Live 0.4 kV bars cross the gap between a switchboard's end wall and the room's partition. Two equal pieces, one from each side, are to enclose them. With two ducts a house and 40 houses a year, 160 pieces are needed.

- Bars: three phases and neutral, up to 2309 A. Each is 100 high and 16 thick; they stand one above the other at a pitch of 125, in one upright plane.
- Keep at least 20 mm clear of them.
- They leave the board by a window 70 wide and 520 high, centred on the group. Two M6 bolt heads sit on the wall 55 to either side of the middle.
- The partition is 824 from the wall's outer face. The board is lowered in between two fixed partitions with its ducts already welded to its end walls.
- A separate collar, 80 long, will cover the joint at the partition.
- Dry indoor air.

A closed box would trap the press brake's punch at the last fold, so the duct is split along the plane of the bars. Each half is a plain channel of 2 mm sheet, laser-cut and folded twice, and the same piece serves both sides.

The channel is 582 mm high and 101 deep. Two of them leave 51 mm above and below the bars and 91 at each side, well over the 20 required. The bolt heads clear the side by 38 mm. The channel's edges land on flat wall, outside the 520 mm window. They are welded there, which holds the duct and bonds it to the board's case, so it needs no flange or holes.

It is 799 mm long and so ends 25 short of the partition, which lets the board come down between the two partitions. The collar bridges that gap.

Mild steel is acceptable round these currents because all three phases and the neutral pass through the same duct. Their sum is practically zero, so they drive no net flux round the steel.

CAD program (build123d, mm):

```python
"""Duct half. x runs from the board's wall to the partition, with 0 at the middle of the duct's length; y = 0 is the plane of the bars, z = 0 the middle of their group."""

from build123d import *

BOTH = NEAR, FAR = (-1, 1)


def about(size, middle=0):
    """The two ends of a size that is centred on middle."""
    return middle - size / 2, middle + size / 2


BAY = 800
ROOM_Y = 3225  # room side of the partitions, from the middle of the board, which is six bays long
CASE_T = 2
LINK_WINDOW = 520
DUCT_GAP = 25
DUCT = (100, LINK_WINDOW / 2 + 30)
DUCT_L = ROOM_Y - 3 * BAY - CASE_T / 2 - DUCT_GAP
X = Vector(1, 0, 0)
Y = Vector(0, 1, 0)


def prism(sketch, axis, span, mode=Mode.ADD):
    """Extrudes a sketch along X (drawn in y, z), Y (drawn in x, z) or Z (drawn in x, y)."""
    start, end = sorted(span)
    plane = Plane.YZ.offset(start) if axis is X else Plane.XZ.offset(-start) if axis is Y else Plane.XY.offset(start)
    extrude([plane * face for face in sketch.faces()], amount=end - start, dir=axis, mode=mode)


def folded(points, thickness, radius=None):
    """The section of a sheet or bar that is bent along a middle line; the inside radius is one thickness unless given."""
    radius, points = radius or thickness, [Vector(p) for p in points]
    ways = [(b - a).normalized() for a, b in zip(points, points[1:])]
    sides = [Vector(-way.Y, way.X) for way in ways]
    mitres = [sides[0], *[(m + n) / (1 + m.dot(n)) for m, n in zip(sides, sides[1:])], sides[-1]]
    right, left = ([p + m * (side * thickness / 2) for p, m in zip(points, mitres)] for side in BOTH)
    with BuildSketch() as sketch:
        Polygon(*right, *left[::-1], align=None)
        for k in range(1, len(ways)):
            inner, outer = (left[k], right[k]) if ways[k - 1].cross(ways[k]).Z > 0 else (right[k], left[k])
            fillet(sketch.vertices().sort_by_distance(inner)[0], radius)
            fillet(sketch.vertices().sort_by_distance(outer)[0], radius + thickness)
    return sketch.sketch


with BuildPart() as half:
    y, z = DUCT
    prism(folded([(0, -z), (y, -z), (y, z), (0, z)], CASE_T), X, about(DUCT_L))

result = half.part
```
